A stepper motor must swing a needle arm through 60° at a constant ratio of 12:1, by way of a ball on the arm that rides on this part.

Distances run from the motor's face, along its shaft:
- Shaft 6.35 mm with a 0.5 mm flat, 20.6 mm long, giving 0.1 N·m.
- Wall faces at 1.9 and 84.5 mm. Behind the second sits a bearing for a 5 x 40 mm axle pin, which must reach to 92 mm.
- The ball is 4.72 mm across, with its centre 20.6 mm above the shaft's axis. It moves on a 70 mm radius about an upright axis that lies 66 mm to the side and 44 mm along, from 31° toward the motor to 29° away from it. Hard stops elsewhere end the swing.
- A 2 mm pin must pass a sensor once a turn, at 23.5 mm, its tip at 26 mm radius.
- 400 a year; no moulds. Greased.

Sixty degrees at 12:1 is two full turns, so the ball needs a helical groove on a drum. The ball moves on an arc, so an even helix would change the ratio; the groove's lead varies to keep it constant. It runs 2° past each end of the swing, so the ball never meets the groove's end.

The drum is 42 mm across. The ball wanders up to 6 mm off the drum's top, and there the groove is still 1.9 mm deep. At 81 mm the drum just fits between the walls.

I turn it from acetal, which slides well on steel and needs no mould here, then mill the groove. Four 3 mm datum holes in the end index the drum for that cut. The motor's shaft bottoms in its bore and so places the drum endwise. Set screws would strip plastic, so they stand in brass M4 inserts, one over the shaft's flat and one over the axle.

The part in CadQuery (millimetres):

```python
"""Barrel cam. y runs along its axis from the drum's motor end, which stands 2.5 past the motor's face.
FRONT_Y (that face), CAM_X and CAM_Y (the drum's end) are counted from the arm's upright axis."""

import math
import cadquery as cq

X, Y, Z = cq.Vector(1, 0, 0), cq.Vector(0, 1, 0), cq.Vector(0, 0, 1)
DRILL_POINT = 118
CONE = math.tan(math.radians(90 - DRILL_POINT / 2))  # the slope of a drill's point
PIN_D = 2  # spring pins
ARM_ANGLE = 24  # of the ball round the upright axis at swing 0, from +x
SWING_RANGE = (-55, 5)
SHAFT_D = 6.35
SHAFT_L = 20.6
FRONT_Y = -44
CAM_X = 66
CAM_D, CAM_Y, CAM_L = 42, -41.5, 81
CAM_RATIO, CAM_OVERRUN = 12, 2  # the groove runs on past both hard stops
GROOVE_D, BALL_HEIGHT = 4.763, 20.6  # the ball's centre above the cam's axis
CAM_SHAFT_DEEP = FRONT_Y + SHAFT_L - CAM_Y  # the motor's shaft bottoms, and so places the cam endwise
CAM_AXLE_DEEP, CAM_EDGE = 31.5, 0.5
CAM_SCREW_Y = (9.5, 52.5)
CAM_SCREW_ANGLE = 12
CAM_SCREW_WAY = 4.2
INSERT_D, INSERT_L, INSERT_SUNK, INSERT_WAY = 5, 8, 9, 6  # brass, for the set screws
DATUM_D, DATUM_R, DATUM_DEEP = 3, 14, 5  # four holes that index the barrel while its groove is cut
INDEX_Y, INDEX_ANGLE, INDEX_TIP, INDEX_L = 21, 40, 26, 12
INDEX_DEEP = CAM_D / 2 - INDEX_TIP + INDEX_L + 1
AXLE_D = 5
FOLLOWER_R = 70


def polar(radius, angle, z=0.0):
    return cq.Vector(radius * math.cos(math.radians(angle)), radius * math.sin(math.radians(angle)), z)


def turn_y(v, angle):
    """The vector turned about the y axis, from z toward +x."""
    c, s = math.cos(math.radians(angle)), math.sin(math.radians(angle))
    return cq.Vector(v.x * c + v.z * s, v.y, v.z * c - v.x * s)


def point_length(d):
    return d / 2 * CONE


def drilled(at, along, d, depth, lead=0.0, point=False):
    """A hole from at, with a 45 degree lead-in and the drill's point if asked."""
    mouth = [(d / 2 + lead, 0), (d / 2, lead)] if lead else [(d / 2, 0)]
    frame = cq.Plane(at, normal=along)
    return (
        cq.Workplane(cq.Plane(at, xDir=frame.xDir, normal=-frame.yDir))
        .polyline([(0, 0), *mouth, (d / 2, depth), (0, depth + point * point_length(d))])
        .close()
        .revolve(360, (0, 0, 0), (0, 1, 0))
    )


DATUM_HOLES = [way * DATUM_R for way in (Z, X, -Z, -X)]
CAM_SCREW_STEPS = [(INSERT_WAY, INSERT_SUNK), (INSERT_D, INSERT_SUNK + INSERT_L), (CAM_SCREW_WAY, CAM_D / 2)]


def groove_point(swing):
    """The ball's centre on the cam at this swing. The lead varies, so that the ratio is constant."""
    ball = polar(FOLLOWER_R, ARM_ANGLE + swing, BALL_HEIGHT) - cq.Vector(CAM_X, CAM_Y, 0)
    return turn_y(ball, CAM_RATIO * swing)


def groove_swings(steps):
    first, last = SWING_RANGE[0] - CAM_OVERRUN, SWING_RANGE[1] + CAM_OVERRUN
    return [first + (last - first) * k / steps for k in range(steps + 1)]


def cam_radial(y, angle):
    """A point on the cam's rim, angle from the top toward +x, and the way outward."""
    out = turn_y(Z, angle)
    return Y * y + out * (CAM_D / 2), out


cam = (
    cq.Workplane("XZ")
    .circle(CAM_D / 2)
    .extrude(-CAM_L)
    .faces("<Y or >Y")
    .edges()
    .chamfer(CAM_EDGE)
)

path = cq.Workplane("XY").spline([groove_point(swing) for swing in groove_swings(96)])
start, end = path.val().positionAt(0), path.val().positionAt(1)
groove = (
    cq.Workplane(cq.Plane(start, normal=path.val().tangentAt(0)))
    .circle(GROOVE_D / 2)
    .sweep(path, isFrenet=True)
)
cam = cam.cut(groove)
for at in (start, end):
    cam = cam.cut(cq.Workplane("XY", origin=at.toTuple()).sphere(GROOVE_D / 2 + 0.02))

cam = cam.cut(drilled((0, 0, 0), Y, SHAFT_D, CAM_SHAFT_DEEP, CAM_EDGE))  # NEMA 23 shaft
cam = cam.cut(drilled((0, CAM_L, 0), -Y, AXLE_D, CAM_AXLE_DEEP + 1, CAM_EDGE, point=True))
for at in DATUM_HOLES:
    cam = cam.cut(drilled(at, Y, DATUM_D, DATUM_DEEP, point=True))
for y in CAM_SCREW_Y:
    at, out = cam_radial(y, CAM_SCREW_ANGLE)
    for d, depth in CAM_SCREW_STEPS:
        cam = cam.cut(drilled(at, -out, d, depth, point=True))
at, out = cam_radial(INDEX_Y, INDEX_ANGLE)
cam = cam.cut(drilled(at, -out, PIN_D, INDEX_DEEP, point=True))

result = cam
```
